A wheel hangs on the outer post of a welded frame and pushes it up with 4 kN, on a line 390 mm outside the inner post's face. At present only the 50 × 50 × 3 top rail holds that outer post. Please design a brace.

Heights are from the ground. The inner face to weld to is vertical and at least 50 mm wide. It is made up of a side member (505 to 585) with a post standing on it. The outer post's facing side is parallel, 250 mm away, also 50 mm wide, and runs from 665 to 945. A gusset fills the top 145 mm of that corner. The wheel's bracket is on the far side of the outer post, from 660 to 890. Two per machine makes 80 a year; they live outdoors.

Without a brace the top rail bends: 4 kN × 390 mm over 7,800 mm³ is about 200 MPa, and the wheel would spring. A sloping member turns that into a straight pull.

I use 40 × 40 × 3 S355 box section, which leaves 5 mm on both sides of it on the 50 mm posts for the weld. It starts at height 575, across the joint between side member and post, so it ties both. At 37° it meets the outer post at about 763, behind the wheel's bracket. Its upper edge there is at 788, 12 mm below the gusset.

If it carries the whole load, the pull is 4 ÷ sin 37° = 6.6 kN, or about 16 MPa.

Both ends are sawn at the same 37° bevel, so they stand flat on the two faces, once the weld between side member and post, which the lower end covers at 585, is ground flush. The length along the axis is 250 ÷ cos 37° = 313 mm. It needs no holes. It is powder coated with the frame.

The model, in FreeCAD:

```python
"""Diagonal, drawn lying along x. The origin is the middle of its lower end, 575 above the ground on the inner face; in the frame, x rises outward at 37 degrees."""

import math

import FreeCAD as App
import Part
from FreeCAD import Vector

POST_TUBE = (50, 50, 3)
BRACE_TUBE = (40, 40, 3)
POST = POST_TUBE[0]
BRACE = BRACE_TUBE[0]
SIDE_X = 440
POST_X = 740
DIAGONAL_ANGLE = 37
DIAGONAL_RUN = POST_X - SIDE_X - POST


def tan(angle):
    return math.tan(math.radians(angle))


def rounded_bar(width, height, radius, start, length):
    bar = Part.makeBox(length, width, height, Vector(start, -width / 2, -height / 2))
    along_x = [e for e in bar.Edges if e.BoundBox.XLength > length / 2]
    return bar.makeFillet(radius, along_x)


def box_section(tube, start, length):
    width, height, wall = tube
    outer = rounded_bar(width, height, 2 * wall, start, length)
    inner = rounded_bar(width - 2 * wall, height - 2 * wall, wall, start, length)
    return outer.cut(inner)


DIAGONAL_L = DIAGONAL_RUN / math.cos(math.radians(DIAGONAL_ANGLE))
length = DIAGONAL_L
angle = DIAGONAL_ANGLE

diagonal = box_section(BRACE_TUBE, -BRACE, length + 2 * BRACE)

# Both ends are cut parallel, leaning by the diagonal's angle
lean = BRACE * tan(angle)
outline = Part.makePolygon([
    Vector(-lean, -BRACE, -BRACE),
    Vector(length - lean, -BRACE, -BRACE),
    Vector(length + lean, -BRACE, BRACE),
    Vector(lean, -BRACE, BRACE),
    Vector(-lean, -BRACE, -BRACE),
])
between_ends = Part.Face(outline).extrude(Vector(0, 2 * BRACE, 0))

result = diagonal.common(between_ends)
Part.show(result)
```
